On top of a head bath's column, a brass water divider must be covered against splashes and hair. Taking the centre of the column's deck as datum (y positive toward the neck), the deck is 82.1 × 46.1 mm with round ends, has a locating lip 76.5 × 40.5 mm and 2.5 high, and two bosses for 3.5 mm tapping screws at x = ±28.5, 11.5 high; the divider is 38 wide, runs from y = −18 to 9 and is 29 high, with its upper edge toward the neck bevelled 6 mm, and a 23 mm round inlet, screwed in once the cover is on, leaves it crownward at z = 18. The bath above has its underside at z = 26 over y = 20 and z = 42 over y = −7, and its heel, 32 × 3 mm, comes down 8° off plumb to stand on the divider at y = −4, so the cover bears no load but knocks; 2,000 are needed a year.

Only the divider needs height, so the cap has two flat shoulders 18 mm above the deck and a hump 45 mm wide between them. The hump's roof is an arc that follows the bath's underside. I mould it in PP-GF30 with 2.5 mm walls, and 3° of draft on the outer wall.

The heel passes through a slot of 34 × 10.5 mm. That leaves 1 mm at each end, and enough room across its 3 mm thickness for the slanting approach. The bath therefore stands on brass and never on the cap.

The inlet's hole is 23.6 mm, 0.3 mm clear all round. It lies across the draw, so a slide forms it. Two 8 mm wells bring the screws down to the bosses, with 2.5 mm of floor under the heads. Each shoulder has a recess 0.8 mm deep round its well, which leaves 1.7 mm of wall under it.

The part in CadQuery (millimetres):

```python
"""Column cap, in the whole product's coordinates: the centre of the column's deck lies at (0, -113, 92)."""

import math
import cadquery as cq

DRAFT = 1  # degrees, on moulded walls
RAMP_Z = 51
FRAME_SOLE = -14
COLUMN_Y = -113
COLUMN_SIZE = (84, 48)
DECK_Z = 92
COVER_HOLE = 3.8
CAP_ROOF = [(-88, 109), (-113, 127.5), (-140, 131)]  # y, z
CAP_DRAFT, CAP_WALL, CAP_EDGE_R, CAP_SHOULDER_Z, CAP_HUMP_W = 3, 2.5, 3, 110, 45
CAP_SCREW_X, CAP_WELL_D, CAP_WELL_Z = 28.5, 8, 106
CAP_TRAY_RIM, CAP_TRAY_DEPTH, CAP_TRAY_X, CAP_TRAY_CORNER_R = 4.5, 0.8, 23, 1.5  # a shallow recess in each shoulder, round its well
HEEL_SLOT_Y, HEEL_SLOT = -117, (34, 10.5, 0.8)
INLET_Z = 110
MANIFOLD_FRONT = -131
MANIFOLD_H = 29
INLET_D = 23
INLET_PLAY = 0.3


def tan(degrees):
    return math.tan(math.radians(degrees))


def level(z):
    return cq.Workplane("XY", origin=(0, 0, z))


def drafted(tip_d, length, z):
    """A round boss or cored hole at each screw, with its tip at z; it widens upward."""
    return level(z).pushPoints(CAP_SCREWS).circle(tip_d / 2).extrude(length, taper=-DRAFT)


FRAME_BASE_Z = RAMP_Z + FRAME_SOLE
DECK_SIZE = tuple(size - 2 * (DECK_Z - FRAME_BASE_Z) * tan(DRAFT) for size in COLUMN_SIZE)
CAP_SCREWS = [(side * CAP_SCREW_X, COLUMN_Y) for side in (-1, 1)]
CAP_ARC = cq.Edge.makeThreePointArc(*(cq.Vector(y, z, 0) for y, z in CAP_ROOF))


def under_cap_roof(inset):
    centre = CAP_ARC.arcCenter()
    return (
        cq.Workplane("YZ", origin=(-COLUMN_SIZE[0], 0, 0))
        .center(centre.x, centre.y)
        .circle(CAP_ARC.radius() - inset)
        .extrude(2 * COLUMN_SIZE[0])
    )


def heel_slot():
    length, width, corner_r = HEEL_SLOT
    return (
        level(DECK_Z + MANIFOLD_H)
        .center(0, HEEL_SLOT_Y)
        .rect(length, width)
        .extrude(CAP_ROOF[-1][1] - DECK_Z - MANIFOLD_H)
        .edges("|Z")
        .fillet(corner_r)
    )


def cap_body(inset):
    """Two flat shoulders, and a hump over the manifold whose roof follows the bowl."""
    prism = (
        level(DECK_Z)
        .center(0, COLUMN_Y)
        .slot2D(*(size - 2 * inset for size in DECK_SIZE))
        .extrude(50, taper=CAP_DRAFT)
    )
    hump = (
        level(CAP_SHOULDER_Z - CAP_WALL - CAP_EDGE_R)
        .center(0, COLUMN_Y)
        .rect(CAP_HUMP_W - 2 * inset, 2 * COLUMN_SIZE[1])
        .extrude(30, taper=DRAFT)
        .intersect(prism)
        .intersect(under_cap_roof(inset))
        .faces(">Z")
        .edges()
        .fillet(CAP_EDGE_R - inset)
    )
    above = level(CAP_SHOULDER_Z - inset).center(0, COLUMN_Y).rect(*COLUMN_SIZE).extrude(50)
    return prism.cut(above).faces(">Z").edges().fillet(CAP_EDGE_R - inset).union(hump)


cavity = cap_body(CAP_WALL).cut(drafted(CAP_WELL_D + 4, 40, CAP_WELL_Z - CAP_WALL))
wells = drafted(CAP_WELL_D, 40, CAP_WELL_Z)
screw_holes = level(CAP_WELL_Z).pushPoints(CAP_SCREWS).circle(COVER_HOLE / 2).extrude(-CAP_WALL)

trays = (
    level(CAP_SHOULDER_Z)
    .center(0, COLUMN_Y)
    .slot2D(*(size - 2 * CAP_TRAY_RIM for size in DECK_SIZE))
    .extrude(-CAP_TRAY_DEPTH)
    .cut(level(CAP_SHOULDER_Z).center(0, COLUMN_Y).box(2 * CAP_TRAY_X, COLUMN_SIZE[1], 4 * CAP_TRAY_DEPTH))
    .edges("|Z")
    .fillet(CAP_TRAY_CORNER_R)
)

# On the manifold's front, looking toward the crown.
inlet = (
    cq.Workplane("XZ", origin=(0, MANIFOLD_FRONT, INLET_Z))
    .circle(INLET_D / 2 + INLET_PLAY)
    .extrude(10)
)

result = (
    cap_body(0)
    .cut(cavity)
    .cut(wells)
    .cut(screw_holes)
    .cut(trays)
    .cut(inlet)
    .cut(heel_slot())
)
```
